This piece fixes a small door latch to the frame and carries its swinging bar. Take the midpoint between its two screws as datum, with x towards the door and y up. The screws are 4 mm wood screws with 90 degree heads, 8 mm across, at y = ±18.5 mm; the heads must lie below the front face, because the bar sweeps over them. The bar turns on a rivet at x = 2 mm, y = 0, whose 4.5 mm tail is spread to 6 mm and must end flush behind. The bar is 18 mm wide and 2 mm thick, with up to 0.2 mm of play off the front face. It slides 22 mm back along itself, its tail then reaching 33 mm behind the rivet; slid back, level or upright, it must not swing. The rivet takes 300 N towards the door, or 150 N outward. The frame offers a flat 25 mm wide and 60 mm high. Use is indoors, sometimes damp, with no coating that flakes; 200,000 are needed a year.

Holding the bar in two positions calls for stops on the edge away from the door. I bend up two tabs from the plate itself, 19 mm apart. The level bar slides between them with 0.5 mm each side; the upright bar lies alongside both, so neither end can swing out. Their bends start at x = -7.5 mm, just clear of the upright bar's edge at -7 mm. They rise 5 mm above the face, well over the bar.

The material is 2 mm 430 stainless strip, which needs no coating. A progressive die pierces it, coins the seats and bends the tabs, which are slit free beside the bend; the inner radius is one thickness. The 8.4 mm screw seats run 1.45 mm deep to 5.5 mm holes, so 1.5 mm strip would leave almost no land. The rivet's seat is sunk from behind. At 150 N outward, the plate between the screws sees 150 × 37/4 over 8.7 mm³, about 160 MPa, against a yield of 260.

CAD program (OpenSCAD, mm):

```openscad
// Base plate.

$fn = 96;

T = 2;
BEND_R = T; // the least that the strip takes
CORNER_R = 1; // sharper punch corners chip
EDGE_R = 0.4; // die roll round the front face
SCREW_PITCH = 37;
SCREW_HOLE = 5.5; // a coined seat must leave a quarter of the strip as a land
SCREW_SINK = 8.4; // the least that sinks the head flush
SINK_ANGLE = 90;
SCREWS = [[0, SCREW_PITCH / 2], [0, -SCREW_PITCH / 2]];
BASE_L = 50;
BASE_W = 19;
BASE_ARCH = 18;
STUD_X = 2;
TAB_L = 11;
TAB_GAP = 19;
TAB_H = 7; // from the plate's back
TAB_ROOT = BEND_R - BASE_W / 2; // each tab is slit free back to its root
TAB_YS = [(TAB_GAP + TAB_L) / 2, -(TAB_GAP + TAB_L) / 2];
TAIL_D = 4.5;
TAIL_SINK = 6; // the rivet's tail is spun flush into this countersink on an orbital riveter

eps = 0.01;

function arc(c, r, from, to, steps = 24) =
    [for (i = [0 : steps])
        let (a = from + (to - from) * i / steps)
        c + r * [cos(a), sin(a)]];

// The plate's outline: straight sides and arched ends.
module arched_strip(length, width, arch) {
    intersection() {
        square([width, length], center = true);
        hull()
            for (s = [-1, 1])
                translate([0, s * (length / 2 - arch)])
                    circle(r = arch, $fn = 360);
    }
}

module plate_blank() {
    steps = 12;
    hull()
        for (i = [0 : steps]) {
            a = 90 * i / steps;
            inset = EDGE_R * (1 - cos(a));
            linear_extrude(T - EDGE_R + EDGE_R * sin(a))
                offset(r = CORNER_R - inset)
                    offset(delta = -CORNER_R)
                        arched_strip(BASE_L, BASE_W, BASE_ARCH);
        }
}

module tab_shape() {
    outer_r = BEND_R + T;
    bend_z = T + BEND_R;
    intersection() {
        // bent section, running a little into the plate
        rotate([90, 0, 0])
            linear_extrude(TAB_L + 2 * eps, center = true)
                polygon(concat(
                    [[TAB_ROOT + eps, 0]],
                    arc([TAB_ROOT, bend_z], outer_r, 270, 180),
                    [[TAB_ROOT - outer_r, TAB_H + eps],
                     [TAB_ROOT - BEND_R, TAB_H + eps]],
                    arc([TAB_ROOT, bend_z], BEND_R, 180, 270),
                    [[TAB_ROOT + eps, T]]
                ));
        // face of the tab, with its top corners rounded
        translate([TAB_ROOT - outer_r - eps, 0, 0])
            rotate([90, 0, 90])
                linear_extrude(outer_r + 3 * eps)
                    hull() {
                        translate([-TAB_L / 2, -eps])
                            square([TAB_L, T]);
                        for (s = [-1, 1])
                            translate([s * (TAB_L / 2 - CORNER_R), TAB_H - CORNER_R])
                                circle(r = CORNER_R);
                    }
    }
}

module slits() {
    for (y = TAB_YS)
        translate([TAB_ROOT - BEND_R - eps, y - TAB_L / 2, -eps])
            cube([BEND_R + eps, TAB_L, T + 2 * eps]);
}

// Countersunk hole through the plate, down from z = 0.
module csk_hole(d, sink, angle) {
    slope = tan(angle / 2);
    sink_h = (sink - d) / 2 / slope;
    rotate_extrude()
        polygon([
            [0, -T - eps],
            [d / 2, -T - eps],
            [d / 2, -sink_h],
            [sink / 2 + eps * slope, eps],
            [0, eps]
        ]);
}

difference() {
    union() {
        difference() {
            plate_blank();
            slits();
        }
        for (y = TAB_YS)
            translate([0, y, 0])
                tab_shape();
    }

    for (p = SCREWS)
        translate([p[0], p[1], T])
            csk_hole(SCREW_HOLE, SCREW_SINK, SINK_ANGLE);

    // seat of the stud's tail
    translate([STUD_X, 0, 0])
        rotate([180, 0, 0])
            csk_hole(TAIL_D, TAIL_SINK, SINK_ANGLE);
}
```
